- Under each end of a pool cleaner, midway between the wheels, a roller carries the hull over ridges and drain covers.
- Datum: its fixed pin, 4 mm thick, level and across the travel, 24 mm above the floor.
- The pin is held by two lugs 12.4 mm apart.
- On flat ground the roller must stay at least 3 mm clear of the floor. The well above it leaves 21.5 mm over the pin.
- Worst load: the whole cleaner, lifted out and set down on one edge before it has drained, about 200 N.
- It turns only now and then, wet and among sand, without grease.
- 24,000 a year are needed.

Sand and no grease rule out a bearing, so the roller runs straight on its pin. Acetal slides well in water and needs no bush. The bore is 4.3 mm, loose enough to let grit through. At 200 N the pressure is 200 / (4 × 10.8) = 4.6 MPa, which is low.

I make it 39 mm across, which leaves 4.5 mm to the floor and 2 mm to the top of the well. The rim is 10 mm wide, with its edges eased so that it climbs a ridge seen at an angle.

A solid disc would sink as it cools in the mould. The section is therefore a rim about 3 mm thick, a 3 mm web and a 9 mm hub. The hub is 10.8 mm long and stands 0.4 mm proud of the rim on each side, so only the hub touches the lugs. The mould parts in the web, and both halves are alike.

CAD program (FreeCAD, mm):

```python
"""Roller. z runs along the pin's axis, and z = 0 lies in the middle of the roller's width."""

import FreeCAD as App
import Part
from FreeCAD import Vector

ROLLER_R = 19.5
ROLLER_W = 10


def turned(points):
    """A solid of revolution about z through (radius, z) points."""
    corners = [Vector(r, 0, z) for r, z in points]
    profile = Part.Face(Part.makePolygon(corners + corners[:1]))
    return profile.revolve(Vector(0, 0, 0), Vector(0, 0, 1), 360)


w = ROLLER_W / 2
roller = turned([(2.15, -w - 0.4), (4.3, -w - 0.4), (4.5, -1.5), (ROLLER_R - 3.2, -1.5), (ROLLER_R - 3, -w), (ROLLER_R - 1.6, -w), (ROLLER_R - 0.4, 1.6 - w), (ROLLER_R, -1), (ROLLER_R, 1),
                 (ROLLER_R - 0.4, w - 1.6), (ROLLER_R - 1.6, w), (ROLLER_R - 3, w), (ROLLER_R - 3.2, 1.5), (4.5, 1.5), (4.3, w + 0.4), (2.15, w + 0.4)])

result = roller
Part.show(result)
```
